This plate closes the top of a welding robot's pedestal and carries the robot. Positions count from its centre.

- Below: a steel square tube, 250 mm outside with 8 mm wall and 16 mm corner radius.
- Above: an 8 mm levelling plate, then the robot's foot, 324 mm square. The foot bears from a 140 mm circle outward.
- Four M16 screws on a 280 mm square come from above and reach 18 mm into this plate.
- Two 10 mm pins, pressed in, at (146, -108) and (-146, 108).
- A 12 mm grease hose passes down the middle.
- The robot tilts with up to 1,400 N m.
- Indoors, among spatter. 200 a year.

The plate has to hold four threads and two pins true to each other after it has been welded. I laser-cut it from 20 mm S235, which welds readily. The 18 mm of screw that enters is then more than one diameter of thread. When 1,400 N m tilts the robot square to a side, two screws share the pull, 1,400 / 0.28 / 2 = 2.5 kN each. When it tilts over a corner, one screw takes it across the diagonal of 396 mm: 1,400 / 0.396 = 3.5 kN, which is still little for M16.

At 340 mm square the plate shows 8 mm all round the robot's foot and leaves 30 mm from each screw to the edge. Screws and pins fall outside the tube, the threads about 20 mm from its rounded corners, so the weld stays clear of them. The threads are tapped and the pin holes reamed after welding, because the heat would move them.

The middle opening is 140 mm: wide for the hose, yet no wider than the circle from which the foot bears. The corners are rounded to 20 mm.

The model, in FreeCAD:

```python
"""Pedestal top."""

import FreeCAD as App
import Part
from FreeCAD import Vector

CENTRE = [(0, 0)]


def grid(length, width, x=0, y=0):
    return [(x + i * length / 2, y + j * width / 2) for i, j in ((1, 1), (-1, 1), (-1, -1), (1, -1))]


TOP_SIZE, TOP_THICKNESS, TOP_CORNER, TOP_OPENING = 340, 20, 20, 140
BASE_BOLTS = grid(280, 280)
BASE_PINS, BASE_PIN = [(146, -108), (-146, 108)], (10, 40)


def rod(d, start, end, spots=CENTRE):
    return [Part.makeCylinder(d / 2, end - start, Vector(x, y, start)) for x, y in spots]


# threads are drawn at their major diameter
holes = [(TOP_OPENING, CENTRE), (16, BASE_BOLTS), (BASE_PIN[0], BASE_PINS)]

part = Part.makeBox(TOP_SIZE, TOP_SIZE, TOP_THICKNESS, Vector(-TOP_SIZE / 2, -TOP_SIZE / 2, 0))
upright = [e for e in part.Edges if abs(e.CenterOfMass.z - TOP_THICKNESS / 2) < 0.001]
part = part.makeFillet(TOP_CORNER, upright)
for d, spots in holes:
    part = part.cut(rod(d, 0, TOP_THICKNESS, spots))

result = part
Part.show(result)
```
